The thin ABS hoods of a patrol robot have to be screwed to a steel hoop at each side, without screws showing in the hoods. Sixteen small anchors per robot, 1,600 a year, make the link.

Datum: the screw's axis on the hoop's inner face.

- An M5 screw comes from outside through the 5 mm thick hoop, in a 9 mm hole, and will be undone for service.
- The hoop reaches 39 mm outward and 12 mm inward of the screw.
- The hood's inner surface starts 46 mm outward at the hoop's face, and moves 1.1 mm farther out for each millimetre inboard. It is very slightly curved.
- Load: 150 N in any direction, when somebody leans on the hood.
- Sun and rain outside; the anchor itself stays dry.

The anchor must join the hood for good and the hoop by a screw. ABS bonds to the ABS hood with the same cement and grows with it in the sun.

It is a piece of flat bar, 30 × 20 mm, sawn off with one end bevelled at 47.7° to lie against the hood. The bevel gives 30 × 29.7 = 890 mm² of bond, so 150 N loads it with only 0.17 MPa. The piece is 56 mm long at the hoop's face and 78 mm at the inboard face; its inner end stops 10 mm past the screw, within the hoop's edge.

A 6 mm hole goes right through for an M5 heat-set insert, because a thread cut in ABS would wear with repeated service. Two saw cuts and one drilled hole suit 1,600 a year without any mould.

The model, in CadQuery:

```python
"""Hood block. Bonded inside the shoulder while it is screwed to a jig with the hoop's holes; its origin is the screw's place on the hoop."""

import math
import cadquery as cq

BOND = 0.1
WALL = 4
HOOD_Y = 345
SHOULDER = [(471, 375), (548, 305), (562, 255), (580, 232)]  # radius, half width
BLOCK_R, BLOCK_W, BLOCK_T = 452, 30, 20  # bonded screw blocks

BLOCK_SLOPE = (SHOULDER[1][0] - SHOULDER[0][0]) / (SHOULDER[0][1] - SHOULDER[1][1])
BLOCK_ENDS = (-10, SHOULDER[0][0] + (SHOULDER[0][1] - HOOD_Y) * BLOCK_SLOPE - (WALL + 2 * BOND) * math.hypot(1, BLOCK_SLOPE) - BLOCK_R)
BLOCK_HOLE = 6  # M5 heat-set insert

low, high = BLOCK_ENDS
block = (
    cq.Workplane("YZ")
    .polyline([(low, 0), (high, 0), (high + BLOCK_T * BLOCK_SLOPE, -BLOCK_T), (low, -BLOCK_T)])
    .close()
    .extrude(BLOCK_W / 2, both=True)
    .cut(cq.Workplane("XY").circle(BLOCK_HOLE / 2).extrude(-BLOCK_T))
)

result = block
```
